The forks of our 2,000 kg pallet truck need stiffening inside. Each is a steel channel, open downward: 170 wide, 50 deep, 6 thick. At full load the lift linkage pulls it toward the tip with 37 kN, through a pin 715 mm from the heel and 52 below its top. An evenly spread pallet adds no more than 0.1 kN m of bending over the first 400 mm. The load comes on and off with every pallet, so welds that end abruptly will crack.

What you have to live with, measured from the heel plate to which the channel is welded, and from the channel's middle:
- a push rod runs along the middle, and the heel plate has a slot 56 wide for it;
- two slots in the channel's top start 641 from the heel, between 42 and 62 either side of the middle;
- plates 5 thick and 30 deep are welded inside the channel's sides, from the pin back to 430 from the heel;
- nothing may hang below the channel's sides.

There are two stiffeners in each fork, so 1,200 a year.

Depth is what helps, and 44 mm is all there is under the channel's top. I use flat bars on edge, 10 thick and 44 deep, in S355 like the fork. Two of them raise the channel's section modulus from about 7,900 to 18,500 mm³, and bring its centre of area from 40.5 to 34.5 mm above the line of pull. Bending and pull together fall from about 210 to 85 MPa where the bars have their full depth.

Each stands 35 to 45 from the middle. There it meets solid heel plate beside the slot and leaves the push rod free.

It runs 630 from the heel and so stops 11 short of the slots in the top. Cut off square, it would hand over its load at one point. Instead its lower edge rises over the last 200 mm, until only 5 mm of depth is left at the end, and the load passes to the channel along the taper, where the plates inside its sides help to carry it. The outline has five straight edges and is laser-cut from plate, with no machining.

The model, in build123d:

```python
"""Fork rib, drawn from the side. The heel plate's face is at x = -30, and the tip lies toward -x.
y is the height above the floor with the forks down: the channel reaches from 35 to 85. z is the rib's thickness only, not its place across the fork."""

from build123d import *

LEAD = 0.5
WALL_X = 0
HEEL_GAP = 5
HEEL_T = 25
HEEL_IN = WALL_X - HEEL_GAP
HEEL_X = HEEL_IN - HEEL_T
FORK_T = 6
FORK_TOP = 85
FORK_LOW = 35
FORK_UNDER = FORK_TOP - FORK_T
RIB_T = 10
RIB_TO = -660
RIB_NOSE, RIB_TAPER = 5, 200  # each rib runs out short of the top slots, and hands its load to the sides along its taper


def polygon(points, mode=Mode.ADD):
    turning = sum(a[0] * b[1] - a[1] * b[0] for a, b in zip(points, points[1:] + points[:1]))
    Polygon(*(points if turning > 0 else points[::-1]), align=None, mode=mode)


def lead_in(part, sizes, z=None):
    """Chamfers the mouths of the seats of those diameters: all, or those in the face at z."""
    mouths = part.edges().filter_by(GeomType.CIRCLE).filter_by(lambda e: e.is_closed and round(2 * e.radius, 2) in sizes)
    chamfer([e for e in mouths if z is None or abs(e.arc_center.Z - z) < 0.01], LEAD)


def plate(sketch, t, seats=(), z=None):
    with BuildPart() as part:
        extrude(sketch.sketch, t, dir=(0, 0, 1))
        if seats:
            lead_in(part, seats, z)
    return part.part


with BuildSketch() as flat:
    polygon([(RIB_TO, FORK_UNDER), (RIB_TO, FORK_UNDER - RIB_NOSE), (RIB_TO + RIB_TAPER, FORK_LOW), (HEEL_X, FORK_LOW), (HEEL_X, FORK_UNDER)])

result = plate(flat, RIB_T)
```
